- Foot of a small hand-led arm, screwed to a desk indoors; 300 a year.
- Datum: the arm's vertical turning axis at desk level; x back, y toward the circuit board.
- A servo stands on it, back down, over x −9.5 to 24.5, y ±10. Pilot holes, 1.6 mm and 8 deep: x −7.5 and 22.5, y ±8.
- Its two sockets open downward at x 10, y ±8.1. Plugs are 10 × 4 mm and must come out with the servo in place.
- Each socket takes a lead of three 1.3 mm wires. The first comes in to the −y socket from the −y side; the second runs from the +y socket to beyond the board, clear of its solder pins.
- Board: 54 × 40 mm, corner at (−9.5, 11), underside 6.2 mm up, fixing holes 3 mm in from its edges. An 8 mm notch at x 1 reaches y 18.5.
- Desk fixings are reached from above.
- Load: 5 N sideways, 373 mm up.
- Room: 80 × 80 mm.

A flat plate does this job, so I print it in PLA, underside on the bed and solid, because everything above hangs on it. It is 3.6 mm thick: 1.6 mm under each servo screw head and 2 mm to sink the head, so the plate lies flat on the desk.

Slots 11 mm wide under both sockets let the plugs out. From the +y slot a groove 7 mm wide and 2.4 mm deep carries the lead under the board. The 1.2 mm left above it keeps the solder pins off the wires. The groove ends in a 6 mm lug, where a cable tie takes any pull before it reaches the plug. The tie's cross groove is 1.4 mm deep, which leaves 1.0 mm for the 1.3 mm wires, so the tie grips them. A cross groove 1.0 mm deep would leave 1.4 mm, and the wires would slide past the tie.

Four 5 mm bosses lift the board 2.6 mm off the plate. The desk screws sit close to the servo, where the tilting load comes down: one under the board's notch, one behind the servo. Their 3.8 mm holes are countersunk. The plate measures 55 × 68 mm with the lug.

The model, in FreeCAD:

```python
"""Base."""

import FreeCAD as App
import Part
from FreeCAD import Vector

SERVO_L = 34
SERVO_W = 20
SERVO_NOSE = 9.5
SERVO_TAIL = SERVO_L - SERVO_NOSE
SERVO_MID = SERVO_TAIL - SERVO_L / 2
CASE_HOLES_L = 30
CASE_HOLES_W = 16
CASE_HOLES = [(SERVO_MID + i * CASE_HOLES_L / 2, k * CASE_HOLES_W / 2) for i in (-1, 1) for k in (-1, 1)]
SOCKET_L = 10
SOCKET_W = 3.8
SOCKET_X = 10
SOCKET_Y = (SERVO_W - SOCKET_W) / 2
PLUG_WAY_L, PLUG_WAY_W = SOCKET_L + 1, SOCKET_W + 0.6  # room to draw a plug out
WIRE_D = 1.3
CLEAR_D = 2.4
BORE_D = 4.2
PRINTED_PILOT_D = 1.7
THIN_SEAT = 1.6
SEAT_PLAY = 0.15
BOARD_L = 54
BOARD_W = 40
BOARD_EDGE = 3
BOARD_HOLES = [(x, y) for x in (BOARD_EDGE, BOARD_L - BOARD_EDGE) for y in (BOARD_EDGE, BOARD_W - BOARD_EDGE)]
BOARD_X, BOARD_Y, BOARD_Z = -SERVO_NOSE, 11, 6.2
BASE_T, BASE_RIM, BASE_R = 3.6, 1, 1.5
BASE_FRONT, BASE_NEAR = -SERVO_NOSE - BASE_RIM, -SERVO_W / 2 - BASE_RIM
BASE_FAR = BOARD_Y + BOARD_W
BASE_BACK = BOARD_X + BOARD_L
DESK_HOLES = [(1, 14.5), (30, 1.5)]  # close beside and behind the base servo
DESK_HOLE_D = 3.8
DESK_SINK_D = 7.4
GROOVE_W, GROOVE_DEPTH, TIE_LUG_L, BOSS_D = 7, 2.4, 6, 5
NOTCH_IN, NOTCH_OUT = SERVO_W / 2 - PLUG_WAY_W, 13
TIE_W = 2.5
BASE_TIE_Y, BASE_TIE_Z = BASE_FAR + TIE_LUG_L / 2, GROOVE_DEPTH - WIRE_D + 0.3  # the tie presses the wires in by 0.3


def round_corners(plate):
    """Round the upright edges of a plate of the base's thickness."""
    return plate.makeFillet(BASE_R, [e for e in plate.Edges if e.BoundBox.ZLength > BASE_T / 2])


rear = SERVO_TAIL + BASE_RIM
lug_front, lug_back = SOCKET_X - PLUG_WAY_L / 2, SOCKET_X + PLUG_WAY_L / 2

# Behind the servo the edge runs out at 45 degrees, and the far edge has a lug for the second lead's tie
plan = [
    (BASE_FRONT, BASE_NEAR),
    (rear, BASE_NEAR),
    (BASE_BACK, BASE_NEAR + BASE_BACK - rear),
    (BASE_BACK, BASE_FAR),
    (lug_back, BASE_FAR),
    (lug_back, BASE_FAR + TIE_LUG_L),
    (lug_front, BASE_FAR + TIE_LUG_L),
    (lug_front, BASE_FAR),
    (BASE_FRONT, BASE_FAR),
]
outline = Part.makePolygon([Vector(x, y, 0) for x, y in plan + plan[:1]])
base = round_corners(Part.Face(outline).extrude(Vector(0, 0, BASE_T)))

# Ways out for the plugs and leads under both sockets of the base servo
cuts = []
for y in (-NOTCH_OUT, NOTCH_IN):
    cuts.append(round_corners(Part.makeBox(PLUG_WAY_L, NOTCH_OUT - NOTCH_IN, BASE_T, Vector(lug_front, y, 0))))

# The second lead lies in a groove of the underside, roofed over against the board's pins; its tie lies in a cross groove
cuts.append(Part.makeBox(GROOVE_W, BASE_FAR + TIE_LUG_L, GROOVE_DEPTH, Vector(SOCKET_X - GROOVE_W / 2, SOCKET_Y, 0)))
tie_way = TIE_W + 2 * SEAT_PLAY
cuts.append(Part.makeBox(PLUG_WAY_L, tie_way, BASE_TIE_Z, Vector(lug_front, BASE_TIE_Y - tie_way / 2, 0)))
for cut in cuts:
    base = base.cut(cut)

bosses = [Vector(BOARD_X + x, BOARD_Y + y, 0) for x, y in BOARD_HOLES]
base = base.multiFuse([Part.makeCylinder(BOSS_D / 2, BOARD_Z, p) for p in bosses]).removeSplitter()
holes = [Part.makeCylinder(PRINTED_PILOT_D / 2, BOARD_Z, p) for p in bosses]

# Both desk screws are reached from above with the arm turned aside
sink_depth = (DESK_SINK_D - DESK_HOLE_D) / 2  # 90 degree countersink
for x, y in DESK_HOLES:
    holes.append(Part.makeCylinder(DESK_HOLE_D / 2, BASE_T, Vector(x, y, 0)))
    holes.append(Part.makeCone(DESK_HOLE_D / 2, DESK_SINK_D / 2, sink_depth, Vector(x, y, BASE_T - sink_depth)))

# The servo's screws are sunk so that the plate lies flat on the desk
for x, y in CASE_HOLES:
    holes.append(Part.makeCylinder(CLEAR_D / 2, BASE_T, Vector(x, y, 0)))
    holes.append(Part.makeCylinder(BORE_D / 2, BASE_T - THIN_SEAT, Vector(x, y, 0)))

for hole in holes:
    base = base.cut(hole)

result = base.removeSplitter()
Part.show(result)
```
